A drone's landing leg has to be joined to its side beam at the right rear. Take as datum the point where the leg's axis crosses the level of the beam's underside.

The beam is 25 mm wide and 75 mm high, and its inner face lies 1 mm outboard of the datum. Seen from the beam, the leg runs down, 22.5° rearward and 6° outward. It is a 35 mm tube whose top end is 14 mm below the datum, with a 6.5 mm cross hole 32 mm below it.

The beam's inner wall holds four M5 rivet nuts. Two are 14 mm above the underside, at 20.7 mm behind and 32.3 mm ahead of the datum. Two are 28 mm above it, at 14.9 mm behind and 38.1 mm ahead.

In a hard landing the foot pushes up with 1.2 kN, about 150 mm behind and 97 mm outboard of the datum. We need 300 a year. The three other corners have different angles or lengths, and should share the tooling.

One extruded 6063-T6 profile can serve all four corners if only the sawn length and the milling change, so the section follows the leg's axis and not the beam's. Its 35.3 mm bore takes the tube for 70 mm, from 14 to 84 mm below the beam.

The beam's angles appear in a single rebate, milled with the piece tilted. Its floor bears under the beam and carries the landing load directly. Its wall lies against the beam's inner face, where two wings take the four M5 screws. The screw seats are counterbored square to the beam, 14 mm from its face, so the heads sit flat although the profile leans.

An M6 screw crosses the tube. It passes a 6.5 mm hole in the outer wall and threads into the thicker inner one.

Below the beam the wings are milled to a waist of 20.5 mm half width. A fin on the inner side is cut back so that only a pointed toe remains at the foot.

The model, in build123d:

```python
"""Socket rear right. The origin is the brief's datum, but z runs up the leg's axis, with x outboard and y ahead."""

import math
from collections import namedtuple
from build123d import *

BEAM_W = 25
BEAM_OUT = 232
BEAM_IN = BEAM_OUT - BEAM_W
SKID_D = 35
LEG_U = 206
LEG_RAKE = 22.5
LEG_SPLAY = 6
SOCKET_PLAN = [(21, 0), (21, 10), (6, 31), (-14, 31), (-14, 17), (-25, 6)]
SOCKET_FIN, SOCKET_TOE = (-54, 4), [(46, -25), (10, -52), (-5, -43)]  # a fin flares from the foot to a pointed toe: height and reach
SOCKET_WAIST = (20.5, 8, 34)  # under the beam the wings taper to this half width, from and to
SOCKET_DOWN, SOCKET_UP, SOCKET_WING, SOCKET_SCREWS, SOCKET_SEAT = {-1: 124, 1: 84}, 48, 24.5, (14, 28), -13
LEG_SCREW = -32
Bore = namedtuple("Bore", "at along d depth kind blind", defaults=["drill", 0])  # kind: drill, flat, ream or tap; blind: how much deeper the core hole goes
LEAD_IN = 0.5
THREAD_PITCH = {3: 0.5, 4: 0.7, 5: 0.8, 6: 1, 8: 1.25}
SIDES = (-1, 1)


def cos(angle): return math.cos(math.radians(angle))


def tan(angle): return math.tan(math.radians(angle))


def point(place, *p): return (place * Pos(*p)).position


def way(place, *p): return point(place, *p) - place.position


def xy(z): return Plane.XY.offset(z)


def doubled(half): return [*half, *((p[0], -p[1], *p[2:]) for p in reversed(half) if p[1])]


def box(x0, x1, y0, y1): return [(x0, y0), (x1, y0), (x1, y1), (x0, y1)]


def disc(d, plane=Plane.XY, at=(0, 0)): return plane * Pos(*at) * Face(Wire.make_circle(d / 2))


def anticlockwise(points): return points if sum(p[0] * q[1] - q[0] * p[1] for p, q in zip(points, points[1:] + points[:1])) > 0 else points[::-1]


def outline(points, plane=Plane.XY, r=0):
    """A sketch through the points, its corners rounded by r or by a point's own third number."""
    points, corners = anticlockwise(list(points)), []
    for before, p, after in zip(points[-1:] + points[:-1], points, points[1:] + points[:1]):
        at, radius = Vector(p[:2]), p[2] if len(p) > 2 else r
        a, b = (Vector(before[:2]) - at).normalized(), (Vector(after[:2]) - at).normalized()
        half = math.acos(max(-1, min(1, a.dot(b)))) / 2
        if radius <= 0 or half > 1.569:
            corners.append([at])
        else:
            reach = radius / math.tan(half)
            corners.append([at + a * reach, at + (a + b).normalized() * (radius / math.sin(half) - radius), at + b * reach])
    edges = []
    for corner, following in zip(corners, corners[1:] + corners[:1]):
        edges += [Edge.make_three_point_arc(*corner)] if len(corner) == 3 else []
        edges += [Edge.make_line(corner[-1], following[0])] if (corner[-1] - following[0]).length > 1e-5 else []
    return plane * Face(Wire(edges))


def bores(holes):
    """What the drills take out. A tapped hole stands at its major diameter, and a reamed one has a lead-in."""
    def profile(h):
        r, core = h.d / 2, (h.d - THREAD_PITCH.get(h.d, 0)) / 2
        if h.kind == "ream":
            return [(0, 0), (r + LEAD_IN, 0), (r, LEAD_IN), (r, h.depth - LEAD_IN), (r + LEAD_IN, h.depth), (0, h.depth)]
        return [(0, 0), (r, 0), (r, h.depth), *[(core, h.depth), (core, h.depth + h.blind)] * bool(h.blind), (0, h.depth + h.blind)]
    return [Plane(h.at, z_dir=h.along) * Solid.revolve(outline(profile(h), Plane.XZ), 360, Axis.Z) for h in holes]


def leg_lean(end): return Rot(end * LEG_RAKE, 0, 0) * Rot(0, -LEG_SPLAY, 0)


def socket_screws(end): return [(wing * SOCKET_WING / cos(LEG_RAKE) - end * h * tan(LEG_RAKE), h) for wing in SIDES for h in SOCKET_SCREWS]


def socket_holes(end):
    back = leg_lean(end).inverse()
    along = way(back, 1, 0, 0)
    seats = [point(back, SOCKET_SEAT, y, h) for y, h in socket_screws(end)]
    inner, outer = SOCKET_PLAN[-1][0], SOCKET_PLAN[0][0]
    return ([Bore(tuple(p - along * 8), tuple(along), 9.5, 8, "flat") for p in seats] + [Bore(tuple(p), tuple(along), 5.5, 15) for p in seats]
            + [Bore((inner, 0, LEG_SCREW), (1, 0, 0), 6, 10, "tap"), Bore((outer, 0, LEG_SCREW), (-1, 0, 0), 6.5, 8)])


def socket_section(): return outline(doubled([*SOCKET_PLAN[1:], SOCKET_FIN]), r=1.5).cut(disc(SKID_D + 0.3)).face()


def socket_toe(end):
    """What is taken from the fin: it is left only at the foot, where it flares to a point."""
    root, *toe = ((reach, high - SOCKET_DOWN[end]) for high, reach in SOCKET_TOE)
    return outline([(-80, SOCKET_UP + 8), (root[0], SOCKET_UP + 8), (*root, 12), *toe, (-80, toe[-1][1])], Plane.XZ)


def socket_waists(end):
    """What is taken from the wings under the beam."""
    (waist, start, stop), wing, foot = SOCKET_WAIST, SOCKET_PLAN[2][1], -SOCKET_DOWN[end] - 8
    return [outline([(side * y, *rest) for y, *rest in [(60, -start), (wing + 2, -start), (waist, -stop, 12), (waist, foot), (60, foot)]], Plane.YZ) for side in SIDES]


side = -1
end = 1

with BuildPart() as socket:
    extrude(xy(-SOCKET_DOWN[end]) * socket_section(), SOCKET_DOWN[end] + SOCKET_UP)
    extrude(outline(box(BEAM_IN - LEG_U, 80, -90, 90), Plane(leg_lean(side * end).inverse())), 90, mode=Mode.SUBTRACT)  # the side beam stands in this rebate
    extrude(socket_toe(end), 10, both=True, mode=Mode.SUBTRACT)
    extrude(socket_waists(end), 30, both=True, mode=Mode.SUBTRACT)
    add(bores(socket_holes(side * end)), mode=Mode.SUBTRACT)

result = socket.part
```
